Design the rear and outer walls of the cooling duct round a helicopter engine's right cylinder and silencer; 30 a year. They keep hot air from a plastic fuel tank behind and a plastic skin outside. Datum: mast axis at ground level, X forward, distances outboard from the centreline, Z up, in mm.

- The side frame's outer face is at 43. At X 134 to 146 it ends near Z 450, and has M3 threads at X 139, Z 259, 372 and 402.
- The cylinder's fins start at X 152 and run up to Z 505; its head ends at 140 outboard. The engine's air baffles start at X 150. The silencer reaches 127.
- The tank ends at X 118.
- A front wall at X 242 offers M3 nuts at X 234, Z 280, 385 and 490, behind a face at 142.
- A 20 plug cap passes outward at X 194, Z 465. The engine shifts 2 either way in X.
- A 10 stay passes at about X 199, Z 304; its tip is 7 lower.
- The floor's top is at Z 242.

Two walls and a fixing flange can be one folded sheet, which leaves no seam beside the tank. I use 1 mm 5052-H32: it folds without cracking, stands the heat of the duct and spreads hot spots. Two bends make the piece.

The rear wall stands at X 146, 5 mm behind the fins and 28 mm ahead of the tank. The baffles come nearer: 3 mm, and 1 mm with the engine shifted fully back. The outer wall lies with its inner face at 142, just outside the cylinder head. Both run from Z 243 to 512, so they cover silencer and fins.

The 12 mm flange stops at Z 444, because the frame ends just above. Three 3.4 mm holes there and three along the front edge meet the given threads and nuts.

The plug's hole is 27 mm: 20 for the cap, 4 for the engine's shift and 3 for play. The stay gets an upright slot 14 mm wide, so that its lower tip can pass too.

The model, in CadQuery:

```python
"""Heat shield right. X counts from the rear wall's back face, 146 ahead of the mast axis; Y points left from the centreline, so this part lies at negative Y; Z counts from the ground."""

import cadquery as cq


def grid(us, vs):
    return [(u, v) for u in us for v in vs]


CLEAR = {3: 3.4, 4: 4.5, 5: 5.5, 6: 6.6, 8: 9}
STAY_D = 10
STAY_X, STAY_TIP_Z, STAY_FOOT_Z = 54, 297, 305
FRAME_Y = 40
FRAME_T = 3
BELT_TAKE_UP = 2
SHIELD_X, FIREWALL_X, SHIELD_Y, SHIELD_Z, SHIELD_T = 146, 242, 143, (243, 512), 1
SHIELD_FLANGE = 12
SHIELD_FLANGES = [(243, 444)]
SHIELD_SCREWS = grid([-7], (259, 372, 402))
LIP_SCREWS = grid([8], (280, 385, 490))
ENGINE_X = 194
ENGINE_Z = 410
CYLINDER_Z = 55
PLUG_D = 20


def duct_wall(outer, lip, flanges):
    """A sheet across X, with flanges on the left frame; at outer it turns toward the cylinder, which lies at +X."""
    t, y = SHIELD_T, FRAME_Y + FRAME_T
    edge = y + 2 * t + 1
    wall = (
        cq.Workplane("XY", origin=(0, 0, SHIELD_Z[0]))
        .moveTo(0, edge)
        .lineTo(0, outer - 2 * t)
        .tangentArcPoint((2 * t, outer), relative=False)
        .lineTo(lip, outer)
        .lineTo(lip, outer - t)
        .lineTo(2 * t, outer - t)
        .tangentArcPoint((t, outer - 2 * t), relative=False)
        .lineTo(t, edge)
        .close()
        .extrude(SHIELD_Z[1] - SHIELD_Z[0])
    )
    for bottom, top in flanges:
        flange = (
            cq.Workplane("XY", origin=(0, 0, bottom))
            .moveTo(-SHIELD_FLANGE, y)
            .lineTo(-t, y)
            .tangentArcPoint((t, y + 2 * t), relative=False)
            .lineTo(t, edge)
            .lineTo(0, edge)
            .lineTo(0, y + 2 * t)
            .tangentArcPoint((-t, y + t), relative=False)
            .lineTo(-SHIELD_FLANGE, y + t)
            .close()
            .extrude(top - bottom)
        )
        wall = wall.union(flange)
    screws = cq.Workplane("XZ", origin=(0, y, 0)).pushPoints(SHIELD_SCREWS).circle(CLEAR[3] / 2).extrude(-t)
    return wall.cut(screws)


def make_heat_shield_left():
    """The duct's rear and outer walls, toward the tank and the skin; the plug's cap and the middle stay pass through it."""
    width = FIREWALL_X - SHIELD_X
    through = cq.Workplane("XZ", origin=(0, SHIELD_Y - SHIELD_T, 0))
    lip_screws = through.pushPoints([(width - u, z) for u, z in LIP_SCREWS]).circle(CLEAR[3] / 2).extrude(-SHIELD_T)
    plug = (
        through.center(ENGINE_X - SHIELD_X, ENGINE_Z + CYLINDER_Z)
        .circle((PLUG_D + 2 * BELT_TAKE_UP + 3) / 2)
        .extrude(-SHIELD_T)
    )
    stay = (
        through.center(STAY_X, (STAY_TIP_Z + STAY_FOOT_Z) / 2)
        .slot2D(STAY_FOOT_Z - STAY_TIP_Z + STAY_D + 4, STAY_D + 4, 90)
        .extrude(-SHIELD_T)
    )
    return duct_wall(SHIELD_Y, width - SHIELD_T, SHIELD_FLANGES).cut(lip_screws).cut(plug).cut(stay)


left = make_heat_shield_left()

result = left.mirror("XZ")
```
